Two of these close the ends of a bag gripper and carry the shafts on which its jaws swing. Origin: the middle of the gripper plate's top edge; y across the bag, z up.

- Gripper plate: 15 mm thick, with three M8 threads in its end at y 0 and ±85, a 6 mm dowel at y −42 and a 6 mm diamond pin at y 42, all at z −7.5.
- Jaw shafts: at y ±255, z −154. Each ends in a 20 mm journal that needs 8 mm of support, and has an M10 thread to draw it tight from outside.
- A bag 440 mm wide, its top at z −105 or lower, must pass between the shafts.
- Load: a jaw cylinder pushes one shaft end outward with 1.7 kN; bag and jaws add about 350 N downward per shaft end.
- Weight hangs on the robot's wrist, so it counts.
- 600 a year.

The bag needs an opening and the shafts need support low on either side, which makes an arch. I laser cut it from 15 mm 6061, then drill it and bore the shaft seats on the mill.

The opening is 462 mm wide, with its roof at z −102. Each leg is 48 mm wide. The cylinder's push acts 52 mm below the roof, so the leg sees 1,700 × 52 = 88 N·m, or 15 MPa on 48 by 15 mm.

Each shaft seat is 20 mm across and 8 mm deep, with an 11 mm hole behind it for the M10 screw. The 7 mm left under the screw head pulls the shaft against the seat's floor. Both seats are bored in one set-up, so the two shafts lie parallel.

Nine slots, 58 by 18 mm, lighten the band between the legs. The ends of the legs are fully rounded.

The model, in build123d:

```python
"""End plate, lying flat: x and y here are the brief's y and z, from the same origin. The face z = 0 bears on the gripper plate."""

import math
from typing import NamedTuple
from build123d import *

LEAD = 0.8
PITCH = {3: 0.5, 4: 0.7, 5: 0.8, 6: 1, 8: 1.25, 10: 1.5, 12: 1.75, 16: 2}
CLEAR = {3: 3.4, 4: 4.5, 5: 5.5, 6: 6.6, 8: 9, 10: 11, 12: 13.5, 16: 17.5, 20: 22}
COUNTERSINK = 9
GRIP_PLATE, END_H, END_EAR, END_SCREWS, END_DOWELS, END_DOWEL = (430, 230, 15), 102, 24, (-85, 0, 85), (-42, 42), (6, 24)
JAW_Y = 255
JAW_Z = -154
JAW_SHAFT = (25, 20)
JAW_SEAT = 8
UP = (0, 0, 1)
DOWN = (0, 0, -1)
ON = (Align.CENTER, Align.CENTER, Align.MIN)


class Holes(NamedTuple):
    """kind: drill, countersunk, blind, ream, blind ream, tap (blind, drilled three pitches deeper) or tap through. sunk: counterbore. over: metal that may stand above the points."""
    name: str
    points: list
    into: tuple
    d: float
    depth: float
    kind: str = "drill"
    sunk: tuple = (0, 0)
    over: float = 0

    def solids(self):
        steps = [(self.d, self.depth)] + [self.sunk] * bool(self.sunk[0])
        steps += [(self.d - PITCH[self.d], self.depth + 3 * PITCH[self.d])] if self.kind == "tap" else []
        way = Vector(self.into)
        cones = [Solid.make_cone(COUNTERSINK / 2, 0, COUNTERSINK / 2, Plane(p, z_dir=way)) for p in self.points if self.kind == "countersunk"]
        return [Solid.make_cylinder(d / 2, deep + self.over, Plane(Vector(p) - way * self.over, z_dir=way)) for p in self.points for d, deep in steps] + cones

    def heads(self, frame=Location(), lift=0):
        """Where the screws' heads bear."""
        way = Vector(self.into)
        return [frame * Plane(Vector(p) + way * (self.sunk[1] - lift), z_dir=-way).location for p in self.points]


class Seat(NamedTuple):
    """A round face or bore, cut from its floor outward. A fit has a lead-in at its mouth."""
    name: str
    at: tuple
    out: tuple
    d: float
    height: float
    fit: bool = False

    def solids(self):
        plane = Plane(self.at, z_dir=self.out)
        mouth = [Solid.make_cone(self.d / 2 - 1, self.d / 2 + LEAD, LEAD + 1, plane.offset(self.height - LEAD - 1))] if self.fit else []
        return [Solid.make_cylinder(self.d / 2, self.height, plane), *mouth]


def machine(*features):
    if features:
        add([solid for feature in features for solid in feature.solids()], mode=Mode.SUBTRACT)


def outline(points, plane=Plane.XY):
    """A polygon whose corners (x, y, radius) are rounded."""
    points = points if sum(a[0] * b[1] - a[1] * b[0] for a, b in zip(points, [*points[1:], points[0]])) > 0 else points[::-1]
    corners, edges, ends = [Vector(p[0], p[1]) for p in points], [], []
    for k, p in enumerate(points):
        here, r = corners[k], p[2] if len(p) > 2 else 0
        a, b = (corners[k - 1] - here).normalized(), (corners[(k + 1) % len(points)] - here).normalized()
        half = math.acos(max(-1, min(1, a.dot(b)))) / 2
        ends.append((here + a * (r / math.tan(half)), here + b * (r / math.tan(half))))
        edges.append(Edge.make_three_point_arc(ends[-1][0], here + (a + b).normalized() * (r / math.sin(half) - r), ends[-1][1]) if r else None)
    sides = [Edge.make_line(ends[k - 1][1], ends[k][0]) if (ends[k - 1][1] - ends[k][0]).length > 1e-6 else None for k in range(len(points))]
    return Face(Wire([e for pair in zip(sides, edges) for e in pair if e is not None])).moved(plane.location)


def pad(x0, x1, y0, y1, r=0):
    return outline([(x0, y0, r), (x1, y0, r), (x1, y1, r), (x0, y1, r)])


def oval(x, y, length, width, angle=0):
    return pad(-length / 2, length / 2, -width / 2, width / 2, width / 2).moved(Location((x, y, 0), angle))


def plate(face, thick, holes=(), windows=(), drilled=()):
    """holes: (points, d) that the laser cuts."""
    with BuildPart() as p:
        extrude(face, thick, dir=UP)
        for points, d in holes:
            with Locations(*[(q[0], q[1], 0) for q in points]):
                Cylinder(d / 2, thick, align=ON, mode=Mode.SUBTRACT)
        for window in windows:
            extrude(window, thick, dir=UP, mode=Mode.SUBTRACT)
        machine(*drilled)
    return p.part


GRIP_T = GRIP_PLATE[2]
END_HOLES = Holes("PLATE SCREWS", [(y, -GRIP_T / 2, GRIP_T) for y in END_SCREWS], DOWN, CLEAR[8], GRIP_T)
END_DOWEL_HOLES = Holes("DOWELS", [(y, -GRIP_T / 2, GRIP_T) for y in END_DOWELS], DOWN, END_DOWEL[0], GRIP_T, "ream")
END_SHAFT_HOLES = Holes("SHAFT SCREWS", [(y, JAW_Z, GRIP_T) for y in (-JAW_Y, JAW_Y)], DOWN, CLEAR[10], GRIP_T)
END_SEATS = [Seat("SHAFT SEAT", (y, JAW_Z, JAW_SEAT), DOWN, JAW_SHAFT[1], JAW_SEAT, True) for y in (-JAW_Y, JAW_Y)]


def end_plate_blank():  # arched over the bag, with 11 to spare on either side and 3 above
    half = [(JAW_Y - END_EAR, -END_H, 16), (JAW_Y - END_EAR, JAW_Z - END_EAR, END_EAR), (JAW_Y + END_EAR, JAW_Z - END_EAR, END_EAR), (JAW_Y + END_EAR, -60, 30), (JAW_Y - 80, 0, 30)]
    return plate(outline([*half, *((-x, y, r) for x, y, r in half[::-1])]), GRIP_T, [], [oval(x, -54, 58, 18, 90) for x in range(-160, 161, 40)])


with BuildPart() as p:
    add(end_plate_blank())
    machine(END_HOLES, END_DOWEL_HOLES, END_SHAFT_HOLES, *END_SEATS)

result = p.part
```
